Please design the end fitting between the forearm's tube and the first wrist housing. The housing's face is z = 0 and the tube lies toward +z.

The housing offers a 67 mm bore, 10 mm deep. Six countersunk M3 screws come in radially through its wall, 4.5 mm behind the face, at 30, 90, 150, 210, 270 and 320°. A flat rubber ring, 7.7 mm wide, is stretched round the housing over their heads, from the face back. The tube starts at z = 2. It is 75 mm outside and bored to 70 mm for 26 mm. At 180° it has a keyway, 2.05 wide and 1.1 deep, that must line the wrist up with the elbow. The tube is glued on in the shop; the housing has to come off again for repair.

Splashed water must not get in at the housing's seam. A cable bundle about 4 mm thick and its plugs go through. Allow for 30 N m from any direction. Yearly need: 4,000.

One side is permanent and the other opens, so the part is two spigots back to back with a 2 mm collar between. It is turned from 6061-T6 tube and anodised, with its contact faces left bare for earthing.

The housing spigot is 66.96 mm across and 9 mm long, a close sliding fit that bottoms on the collar and not in the bore. Its wall is 5 mm, enough for about ten turns of M3 thread at each of the six screws. Under 30 N m the most loaded screw takes about 2 × 30,000 / (6 × 33.5) = 300 N. Those threads break through to the inside, so a groove for a 1 mm O-ring lies between the face and the screws and stops water from the seam before it reaches them. The other way in, past the screws' heads, is covered by the flat rubber ring.

The glued spigot is 69.84 mm across and 25 mm long, and leaves a 0.08 mm glue line. A hole for a 2 mm pin at 180° takes the key. The bore is 57 mm, opening to 65 mm under the tube, so plugs pass easily.

The part in CadQuery (millimetres):

```python
"""Forearm wrist end."""

import cadquery as cq

LEAD_IN = 0.4
SLIP = 0.02  # off the radius of a spigot
DOWEL_GRIP = 0.02  # a pressed dowel's hole is reamed so much under size
BOND = 0.04  # half the glue line between spigot and tube
GLAND_W, GLAND_DEPTH = 1.4, 0.75  # groove of a static O-ring, in cords
SOCKET_R = 33.5
SOCKET_DEPTH = 9
CUP_R = 28.5
SEAM_SCREWS = (30, 90, 150, 210, 270, 320)
SEAM_SCREW_D = 3
SEAM_SCREW_AT = 4.5
SEAM_CORD, SEAM_SEAL_AT = 1, 1.2  # O-ring on the spigot, between the seam's face and its screws
FORE_TUBE_R, FORE_TUBE_BORE_R = 37.5, 34.5
TUBE_LAP = 25
TUBE_SEAT = 0.5
TUBE_KEY_D, TUBE_KEY_BACK = 2, 5  # a pin in the glued spigot
WRIST_END = 2  # collar between the forearm tube and the flat ring

spigot_r = SOCKET_R - SLIP
groove_r = SOCKET_R - GLAND_DEPTH * SEAM_CORD
groove_low = -SEAM_SEAL_AT - GLAND_W * SEAM_CORD / 2
groove_high = -SEAM_SEAL_AT + GLAND_W * SEAM_CORD / 2
lap_r = FORE_TUBE_BORE_R + TUBE_SEAT - 2 * BOND
lap_bore_r = CUP_R + 4
lap_end = WRIST_END + TUBE_LAP
lap_chamfer = 0.8

wrist_end_profile = [
    (CUP_R, -SOCKET_DEPTH + LEAD_IN),
    (CUP_R + LEAD_IN, -SOCKET_DEPTH),
    # From the tip of a screwed seam's spigot, over the groove of its O-ring, to its shoulder.
    (spigot_r - LEAD_IN, -SOCKET_DEPTH),
    (spigot_r, -SOCKET_DEPTH + LEAD_IN),
    (spigot_r, groove_low),
    (groove_r, groove_low),
    (groove_r, groove_high),
    (spigot_r, groove_high),
    (spigot_r, 0),
    # collar and glued spigot
    (FORE_TUBE_R, 0),
    (FORE_TUBE_R, WRIST_END),
    (lap_r, WRIST_END),
    (lap_r, lap_end - lap_chamfer),
    (lap_r - lap_chamfer, lap_end),
    (lap_bore_r + LEAD_IN, lap_end),
    (lap_bore_r, lap_end - LEAD_IN),
    (lap_bore_r, WRIST_END + 5),
    (CUP_R, WRIST_END + 1),
]

end = cq.Workplane("XZ").polyline(wrist_end_profile).close().revolve(360, (0, 0, 0), (0, 1, 0))

seam_thread = (
    cq.Workplane("YZ", origin=(CUP_R - 1, 0, -SEAM_SCREW_AT))
    .circle(SEAM_SCREW_D / 2)
    .extrude(SOCKET_R - CUP_R + 1)
)
for angle in SEAM_SCREWS:
    end = end.cut(seam_thread.rotate((0, 0, 0), (0, 0, 1), angle))

# Where the pin that clocks a bonded end leaves its spigot.
wrist_key = (
    cq.Workplane("YZ", origin=(-CUP_R, 0, lap_end - TUBE_KEY_BACK))
    .circle((TUBE_KEY_D - DOWEL_GRIP) / 2)
    .extrude(-(FORE_TUBE_R - CUP_R))
)

result = end.cut(wrist_key)
```
